A push handle runs round the back of a hospital robot: a hoop of 20 mm tube, bonded at each end into a bracket on the body. Design that bracket so that one part fits either side; 400 a year.

The body is a cylinder of 182 mm radius. Take its axis as origin and the line through the bracket's fixing as the centre line. The fixing is two M5 threads behind the skin, level with each other, 8 mm either side of that line. The tube's axis lies at the same height. Its socket's mouth is 206 mm out from the origin and 41 mm to the side, and from there the tube leaves sideways, leaning 3.5° towards the body. The last 18 mm of the tube are straight.

Staff may lift or press the hoop with 200 N, 130 mm behind the mouths, so each bracket sees 13 N m. Hands and wipes reach every side of it.

Turning the bracket over must give the other side's part, so I keep it symmetrical about the tube's level: a flat block 24 mm high. It is milled from 6061, with the slightly leaning socket cut on an angle plate.

The back is hollowed to the body's 182 mm radius, so it seats on the skin without rocking. The socket is 20.1 mm in diameter for the adhesive and 19 mm deep for the 18 mm leg. It has 2 mm of wall above and below and 3 mm outside. The 13 N m becomes a couple of about 13,000 / 12 = 1,080 N on the 18 mm of leg in the socket. Even if the outer wall alone took it as a plain pull, over 9 mm, that is 41 MPa.

Two 5.5 mm holes with 10 mm counterbores sink the M5 heads, with 7 mm of metal under them. Away from the tube the block thins to 4 mm at its end, and a 25 mm round softens the outer corner. Powder coating finishes it for wiping. The socket is masked, since a coat of 0.06 to 0.1 mm would leave less than 20 mm for the tube.

Hands pass the edges round the top and bottom faces, and would be scratched by sharp ones: they have a 1 mm round, all but those that lie on the skin. At the socket's mouth this leaves 1 mm of the wall above and below.

Above the sunk heads the counterbores alone would leave pockets about 9 and 20 mm deep, where no wipe reaches. So once the screws are tight, each is filled with a plug of soft 10.5 mm silicone cord, cut flush with the slope. It is half a millimetre over the hole, which holds it in. A nylon line laid beside it lets the air out as it goes in, and is then drawn out.

The model, in CadQuery:

```python
"""Handle bracket."""

import math
import cadquery as cq

BODY_R = 182
HANDLE_D = 20
HANDLE_R = 198
HANDLE_Y = 30
HANDLE_HALF = 70
HANDLE_LEG = 18
HANDLE_AT, HANDLE_H, HANDLE_SCREW_X, HANDLE_SEAT_R = 106.5, 24, 8, 189
CLEARANCE = {3: 3.4, 4: 4.5, 5: 5.5, 6: 6.6, 8: 9}


def sin(degrees):
    return math.sin(math.radians(degrees))


def cos(degrees):
    return math.cos(math.radians(degrees))


def polar(r, azimuth):
    return (r * sin(azimuth), -r * cos(azimuth), 0)


def sector(azimuth):
    return cq.Location((0, 0, 0), (0, 0, 1), azimuth)


def handle_end():
    """Where the hoop's arc ends in the bracket at +x, seen in the robot's frame with its front at -y; z points out of the bore."""
    return cq.Plane(
        origin=(HANDLE_R * sin(HANDLE_HALF), HANDLE_Y + HANDLE_R * cos(HANDLE_HALF), 0),
        xDir=(0, 0, 1),
        normal=(-cos(HANDLE_HALF), sin(HANDLE_HALF), 0),
    )


def make_handle_bracket():
    mouth = cq.Plane(sector(-HANDLE_AT) * cq.Location(handle_end()))
    m, way = mouth.origin, mouth.zDir
    side = cq.Vector(way.y, -way.x, 0)
    corners = [
        (p.x, p.y, 0)
        for p in (m - side * 40, m + side * 13, m + side * 13 - way * 24)
    ] + [polar(BODY_R + 4, -12), polar(BODY_R - 10, -12)]

    part = (
        cq.Workplane("XY", origin=(0, 0, -HANDLE_H / 2))
        .polyline([c[:2] for c in corners])
        .close()
        .extrude(HANDLE_H)
    )
    for corner, radius in zip(corners[1:4], (2, 25, 3)):
        part = part.edges(cq.selectors.NearestToPointSelector(corner)).fillet(radius)
    part = part.edges("<Z or >Z").fillet(1)  # for hands; the hollow, cut next, keeps its edges sharp on the skin
    part = part.cut(cq.Workplane("XY").cylinder(2 * HANDLE_H, BODY_R))
    part = part.cut(cq.Workplane(mouth).circle((HANDLE_D + 0.1) / 2).extrude(-(HANDLE_LEG + 1)))

    screws = cq.Workplane("XZ", origin=(0, -HANDLE_SEAT_R, 0)).pushPoints(
        [(-HANDLE_SCREW_X, 0), (HANDLE_SCREW_X, 0)]
    )
    part = part.cut(screws.circle(10 / 2).extrude(40))  # filled above the head with a plug of 10.5 mm silicone cord
    part = part.cut(screws.circle(CLEARANCE[5] / 2).extrude(-10))
    return part


result = make_handle_bracket()
```
